Needed: the crank between a gear motor and the pull rod that tips a parcel tray. All positions are from the motor shaft's axis, seen from the rear, angles anticlockwise from the right.

The shaft is 12 mm, with a 4 x 4 mm key standing 1.5 mm proud, on the side opposite the rod's pin. The pin, 8.03 mm where it is pressed in, sits 26.5 mm out. It carries the rod on the crank's rear side, 10.2 mm from the middle of one plate to the middle of the other. It moves between 178 degrees (tray level) and 23.6 degrees (end stop).

Two rubber sleeves, 18 mm across, stand 35 mm out at 208.2 and -6.6 degrees. The crank has to meet them exactly at those two ends. Peak motor torque is 11 N m, and a jammed tray loads the pin with 1.6 kN. 2,000 a year.

The stops shape the end. At both limits the pin stands 18 mm from the sleeve's centre, and the sleeve takes 9 mm of that. A 9 mm radius round the pin therefore touches each sleeve just as the stroke ends. 

The plate is 10 mm S355. At peak torque the key carries 11 N m / 6 mm = 1.8 kN on 1.5 x 10 mm of keyway, or 122 MPa, about a third of yield. A jam's 1.6 kN bends the 18 mm limb in its own plane with about 40 MPa at most. As the rod pulls 10.2 mm beside the crank's middle, it also bends the limb flatwise: 1.6 kN x 10.2 mm on a section modulus of 18 x 10² / 6 = 300 mm³, or 54 MPa. Both together stay under a third of yield.

The outline is laser cut, and both bores are reamed in one jig to hold the 26.5 mm throw. Then the keyway is broached and the piece zinc plated. Zinc 0.005 mm thick narrows each bore by 0.01 mm, so both are reamed that much over size; otherwise the crank could jam on the shaft. The hub's 13 mm radius leaves 5.2 mm over the keyway for an M4 set screw, which presses on the key. Chamfers of 0.5 mm lead in the shaft and the pin.

The part in OpenSCAD (millimetres):

```openscad
// Crank.

$fn = 96;

CRANK_L = 26.5;
LINK_T = 10;
SHAFT_D = 12;
KEY_W = 4;
KEY_TOP = 7.8;
HUB_R = 13;
PIN_D = 8;
LEAD_IN = 0.5;
CRANK_END_R = 9;
eps = 0.01;

module outline() {
    difference() {
        union() {
            circle(HUB_R);
            hull() {
                circle(CRANK_END_R);
                translate([-CRANK_L, 0]) circle(CRANK_END_R);
            }
        }
        translate([0, -KEY_W / 2]) square([KEY_TOP, KEY_W]);
    }
}

// Runs down from its mouth at z = 0, right through the link
module lead_in_hole(d) {
    translate([0, 0, -LINK_T - eps])
        cylinder(h = LINK_T + 2 * eps, d = d);
    translate([0, 0, -LEAD_IN])
        cylinder(h = LEAD_IN + eps, r1 = d / 2, r2 = d / 2 + LEAD_IN + eps);
}

difference() {
    linear_extrude(LINK_T) outline();
    rotate([180, 0, 0]) lead_in_hole(SHAFT_D);
    translate([-CRANK_L, 0, LINK_T]) lead_in_hole(PIN_D);
    translate([0, 0, LINK_T / 2])
        rotate([0, 90, 0])
            cylinder(h = HUB_R + eps, r = 2);  // M4
}
```
